Between the front end of a motor's stator core and its twelve coils sits this insulator, 50,000 a year. The core has 4 mm teeth, a 31 mm bore and three 1.3 mm holes at a radius of 25.3 mm, at 0 and ±150 degrees from a tooth. Slot liners stand 1.4 mm out of its end. Each coil occupies radii from 17.3 to 23.5 mm, and its end turns build up 3 mm. The earthed housing round it has a 53 mm bore, and a 30.2 mm rotor turns inside. A steel plate lies 6.5 mm from the core, its screw heads 5.1 mm. The part must withstand winding tension, resin impregnation, a short contact with a housing at 180 °C, and class F service at 155 °C.

Heat and winding tension together point to PPS-GF40, which also moulds well in thin sections. Everything stands up or down from one ring, so a plain two-part tool makes it.

The ring is 1.5 mm thick, just over the liners' 1.4 mm, and lifts the wire clear of the core's edge. Its arms are 3.8 mm wide on the 4 mm teeth, so the liners pass beside them.

An outer wall 1.1 mm thick keeps wire off the housing. On every tooth a guard, 5.6 mm wide at its foot, keeps it off the rotor. Both rise to 5 mm, 0.5 mm above the end turns, and stay 0.1 mm short of the level of the screw heads. The ring is 51.8 mm outside and 31.6 mm in the bore, clear of housing and rotor. Three tapered pegs fit the core's holes, and their spacing allows one position only.

The model, in CadQuery:

```python
"""Coil former."""

from math import cos, radians, sin, tan
import cadquery as cq

DRAFT_OUT = 2
SLOTS = 12
STATOR_BORE = 31
TOOTH_W = 4
SLOT_FLOOR = 24.5
SLOT_R = 1
FORMER_D, FORMER_BORE, FORMER_T, FORMER_H, FORMER_WALL, GUARD_W = 51.8, 31.6, 1.5, 5, 1.1, 5.6
PEG_R = 25.3
PEG_ANGLES = (0, 150, -150)
PEG_D = 1.1
PEG_L = 1.5
LINER_PLAY = 0.1
COIL_FROM = 17.3
MOULD_DRAFT = 1
HALF_SLOT = 180 / SLOTS


def turned(point, angle):
    a = radians(angle)
    return (point[0] * cos(a) - point[1] * sin(a), point[0] * sin(a) + point[1] * cos(a))


def lean(height, angle):
    return height * tan(radians(angle))


PEG_SPOTS = [turned((PEG_R, 0), angle) for angle in PEG_ANGLES]


def beside_tooth(along, across):
    """A point of the tooth before the slot on +x, in that slot's coordinates."""
    return turned((along, across), -HALF_SLOT)


def slot_floor_corner(play=0):
    a, flank = radians(HALF_SLOT), TOOTH_W / 2 - play
    return beside_tooth((SLOT_FLOOR + play - flank * sin(a)) / cos(a), flank)


def both_sides(side):
    return side + [(x, -y) for x, y in side[::-1]]


def former_window():
    corners = both_sides([beside_tooth(STATOR_BORE / 2 - 1, TOOTH_W / 2 - LINER_PLAY), slot_floor_corner(LINER_PLAY)])
    return cq.Sketch().polygon(corners + corners[:1]).vertices(">X").fillet(SLOT_R + LINER_PLAY)


wall_h = FORMER_H

slot = cq.Workplane("XY").placeSketch(former_window()).extrude(FORMER_T).val()
rim, slope = FORMER_D / 2, lean(wall_h - FORMER_T, MOULD_DRAFT)

slots = (
    cq.Workplane("XY")
    .polarArray(0, HALF_SLOT, 360, SLOTS)
    .eachpoint(lambda loc: slot.moved(loc))
)
flange = cq.Workplane("XY").circle(rim).circle(FORMER_BORE / 2).extrude(FORMER_T).cut(slots)

# The outer wall keeps the wire off the frame; a guard on each tooth keeps it off the rotor and the liners in their slots
wall = (
    cq.Workplane("XZ")
    .polyline([(rim - FORMER_WALL, FORMER_T), (rim, FORMER_T), (rim - slope, wall_h), (rim - FORMER_WALL + slope, wall_h)])
    .close()
    .revolve(360, (0, 0, 0), (0, 1, 0))
)
guards = (
    cq.Workplane("XY", origin=(0, 0, FORMER_T))
    .polarArray(COIL_FROM - FORMER_WALL / 2, 0, 360, SLOTS)
    .rect(FORMER_WALL, GUARD_W)
    .extrude(FORMER_H - FORMER_T, taper=MOULD_DRAFT)
)

peg = cq.Solid.makeCone(
    PEG_D / 2, PEG_D / 2 - lean(PEG_L, DRAFT_OUT), PEG_L, cq.Vector(0, 0, 0), cq.Vector(0, 0, -1)
)
pegs = cq.Workplane("XY").pushPoints(PEG_SPOTS).eachpoint(lambda loc: peg.moved(loc))

result = flange.union(wall).union(guards).union(pegs)
```
